An 80 mm square boom slides inside another with a 90 mm bore, on plastic pads that are 4 mm thick. This part lies between a pad and the outer boom's wall, and sets the running play to 0.2 mm on each side. It will be swapped for a thicker one as the pad wears.

The pad's back is 56 mm wide. Measured along the boom from the line of its two screws, it runs from 44 mm inward to 16 mm outward. Its inner end has a 1 mm bevel; at the outer end a lip rises 4 mm from the back and hooks over the end of the outer boom's wall. The M5 screws sit 32 mm apart; their tips come through the wall and on into clearance holes in the pad. One pad carries up to 8.4 kN. Rain and grain dust get in. Yearly need: 320.

Centred, the inner boom leaves 5 mm on each side. Take off the 4 mm pad and 0.2 mm of play, and 0.8 mm remains for the shim. That holds for tubes of nominal size. The outer boom's 5 mm wall alone may be 0.5 mm out, more than the play, so the fitter measures the gap at each pad and picks a thinner or thicker shim where 0.8 mm doesn't suit.

It is cut by laser from 304 strip of that gauge. Stainless matters because rust under the pad would swell and use up the play. Different gauges cut to the same outline give the other thicknesses, for the first fitting and for later wear.

The shim covers nearly the whole pad, 56 × 58 mm, so 8.4 kN spreads to about 2.6 MPa and the plastic has no edge to creep over. It stops 1 mm short at each end, to keep off the bevel and the lip. Two 5.5 mm holes slip over the screw tips, which keep it from wandering as the boom slides. The 4 mm corner radii leave no sharp points for the fitter's fingers.

CAD program (CadQuery, mm):

```python
"""Pad shim."""

import cadquery as cq

LEAD_IN = 1
WEAR_L = 60
WEAR_W = 56
WEAR_SCREWS = 32
WEAR_IN = 16
SHIM_T = 0.8  # under each pad; thinner or further shims set the play to 0.4 in all (0.2 a side) and take up wear
CLEAR = {4: 4.5, 5: 5.5, 6: 6.6, 8: 9, 10: 11, 12: 13.5, 16: 17.5}


def pair(apart):
    return (-apart / 2, apart / 2)


WEAR_HOLES = [(x, 0) for x in pair(WEAR_SCREWS)]

shim = (
    cq.Workplane("XY")
    .center(0, WEAR_IN - WEAR_L / 2)
    .rect(WEAR_W, WEAR_L - 2 * LEAD_IN)
    .extrude(SHIM_T)
    .edges("|Z")
    .fillet(4)
)
holes = cq.Workplane("XY").pushPoints(WEAR_HOLES).circle(CLEAR[5] / 2).extrude(SHIM_T)

result = shim.cut(holes)
```
